- Keeps a toothed belt from running off a small pulley; one on each side, so 800 a year.
- Datum: the end face of the pulley's teeth; distances count away from the belt.
- Pulley: seat 21 mm across; tooth tips 24.1 mm; a rim on one side and a ring's 24 mm boss on the other hold the flange from 1.5 mm outward.
- Belt: its back runs at 26.6 mm diameter. It is 25 mm wide on a 27 mm face, so it wanders and touches the flanges lightly.
- Behind the inner one, a 40 mm collar turns with the pulley at 2.5 mm.
- Speed: up to 2,810 rpm, in both directions.

A belt that wanders should meet a slope, not an edge. The ring is flat near its seat and leans away from the belt by 12° over its outer 2.5 mm. The lean starts just outside the tooth tips, so the flat part closes the ends of the grooves.

The outside is 30 mm, 1.7 mm above the belt's back. The sheet is 1.5 mm thick, as the seat asks. With the flare the ring is about 2 mm deep, which leaves almost 0.5 mm to the collar behind the inner one. The 21.1 mm hole slips over the seat.

The side force is light, so 5052 sheet is enough, and it is soft enough to flare without cracking. Blanks are laser-cut and flared in a simple die, then tumbled to take the burr off the edge that faces the belt, and anodised. The same ring serves both sides, turned over.

The part in FreeCAD (millimetres):

```python
"""Small flange."""

import math

import FreeCAD as App
import Part
from FreeCAD import Vector

FLANGE_THICK = 1.5
FLANGE_PLAY, FLARE_WIDTH, FLARE_ANGLE, FLARE_R = 0.1, 2.5, 12, 3
SMALL_FLANGE = (21, 30)


def folded(corners, thick, radius):
    """The section of a bent sheet, from the corners of its middle line."""
    start, knee, end = corners
    along = (knee - start).normalize()
    away = (end - knee).normalize()
    n1 = Vector(-along.z, 0, along.x)
    n2 = Vector(-away.z, 0, away.x)
    n_mid = (n1 + n2).normalize()

    middle_r = radius + thick / 2
    setback = middle_r * math.tan(along.getAngle(away) / 2)
    centre = knee - along * setback + n1 * middle_r
    inner, outer = radius, radius + thick

    first_in, last_in = start + n1 * thick / 2, end + n2 * thick / 2
    first_out, last_out = start - n1 * thick / 2, end - n2 * thick / 2
    edges = [
        Part.LineSegment(first_in, centre - n1 * inner),
        Part.Arc(centre - n1 * inner, centre - n_mid * inner, centre - n2 * inner),
        Part.LineSegment(centre - n2 * inner, last_in),
        Part.LineSegment(last_in, last_out),
        Part.LineSegment(last_out, centre - n2 * outer),
        Part.Arc(centre - n2 * outer, centre - n_mid * outer, centre - n1 * outer),
        Part.LineSegment(centre - n1 * outer, first_out),
        Part.LineSegment(first_out, first_in),
    ]
    return Part.Face(Part.Wire([e.toShape() for e in edges]))


def pulley_flange(seat, outside, flare=FLARE_WIDTH):
    """A pressed ring whose rim leans away from the belt; z = 0 lies on the pulley's teeth."""
    knee, middle = outside / 2 - flare, FLANGE_THICK / 2
    angle = math.radians(FLARE_ANGLE)
    corners = [
        Vector((seat + FLANGE_PLAY) / 2, 0, middle),
        Vector(knee, 0, middle),
        Vector(knee + 2 * flare * math.cos(angle), 0, middle + 2 * flare * math.sin(angle)),
    ]
    section = folded(corners, FLANGE_THICK, FLARE_R)
    flange = section.revolve(Vector(0, 0, 0), Vector(0, 0, 1), 360)
    rim = Part.makeCylinder(outside / 2, outside, Vector(0, 0, -outside / 2))
    return flange.common(rim).removeSplitter()


result = pulley_flange(*SMALL_FLANGE)
Part.show(result)
```
